At each rear corner of a sweeper a laser scanner looks out through a notch in the side panel. Behind it we need a screen that hides the chassis and keeps spray out. 600 a year, left and right.

Seen from above, x to the side, y rearward, z up from the floor:

- Scanner: centre (302, 519), 56 mm across, on a steel shelf with its top at z = 276.
- A flat roof rests on the screen, its underside at z = 316.
- Panel: inner faces at x = 336 and y = 551. The notch opens it from y = 380 round the corner to x = 268.
- The chassis wall's outer face is at x = 256.
- The panel comes off sideways for service, while shelf, screen and scanner stay.
- No load but the roof's own weight.

With no load to carry, a strip of 2 mm black ABS is enough. It is cut from sheet, bent hot once over a form and glued to the shelf.

The strip is 40 mm high, the distance from shelf to roof. Its corner sits at (266, 376), so its inner faces lie at x = 267 and y = 377, just behind the ends of the notch. Between its two ends it hides the chassis. The scanner keeps 7 mm of air beside it, and the chassis wall 9 mm, or 8 mm beside the rear lip.

Both ends stop 1.5 mm short of the panel, so the panel slides off without dragging the screen along. But bare slits would lie open to the notch: from behind and from the side one would see through them into the chassis, and spray would get in. So each end has a lip of 1 mm black rubber, 40 mm high and 15 mm wide, glued to the face away from the scanner and standing out 3 mm past the end, so that it touches the panel and gives way when the panel comes off. The panel has 0.75 mm of play in its screw holes, so a slit can grow to 2.25 mm, and the lip still closes it.

The bend has a 10 mm inside radius, gentle for hot-bent sheet. Top and bottom edges are alike, so the same piece turned over fits the other side.

CAD program (OpenSCAD, mm):

```openscad
// Rear pocket back with its two rubber lips. x and y are as in the brief; z = 0 is at half the strip's height, 296 above the floor.

$fn = 96;
eps = 0.01;

HALF_WIDTH = 340;
REAR = 555;
SKIN = 4;
POCKET_HEIGHT = 40;
POCKET_R = 10;
REAR_POCKET = [266, 376];
LIP = [15, 1];  // rubber lip: width and thickness
LIP_REACH = 3;  // how far it stands out past the strip's end
THIN = 2;

// The strip ends at this x on the flank and at this y on the rear.
REAR_POCKET_ENDS = [HALF_WIDTH - SKIN - 1.5, REAR - SKIN - 1.5];

// A rectangle from corner to end, rounded at corner only.
module rounded_corner(corner, end, radius) {
    hull() {
        translate(corner + [radius, radius]) circle(r = radius);
        polygon([[end[0], corner[1]], end, [corner[0], end[1]]]);
    }
}

// The section of the bent strip about its middle line; the radius is on the inside.
module pocket_back(ends, corner) {
    half = [THIN / 2, THIN / 2];
    difference() {
        rounded_corner(corner - half, ends, POCKET_R + THIN);
        rounded_corner(corner + half, ends + [eps, eps], POCKET_R);
    }
}

// One on each end, on the face away from the scanner. They are drawn straight; the panel bends them.
module pocket_lips(ends, corner) {
    translate([ends[0] + LIP_REACH - LIP[0], corner[1] - THIN / 2 - LIP[1]])
        square([LIP[0], LIP[1]]);
    translate([corner[0] - THIN / 2 - LIP[1], ends[1] + LIP_REACH - LIP[0]])
        square([LIP[1], LIP[0]]);
}

// The ABS strip and the rubber lips glued to it are drawn as one solid.
linear_extrude(height = POCKET_HEIGHT, center = true)
    union() {
        pocket_back(REAR_POCKET_ENDS, REAR_POCKET);
        pocket_lips(REAR_POCKET_ENDS, REAR_POCKET);
    }
```
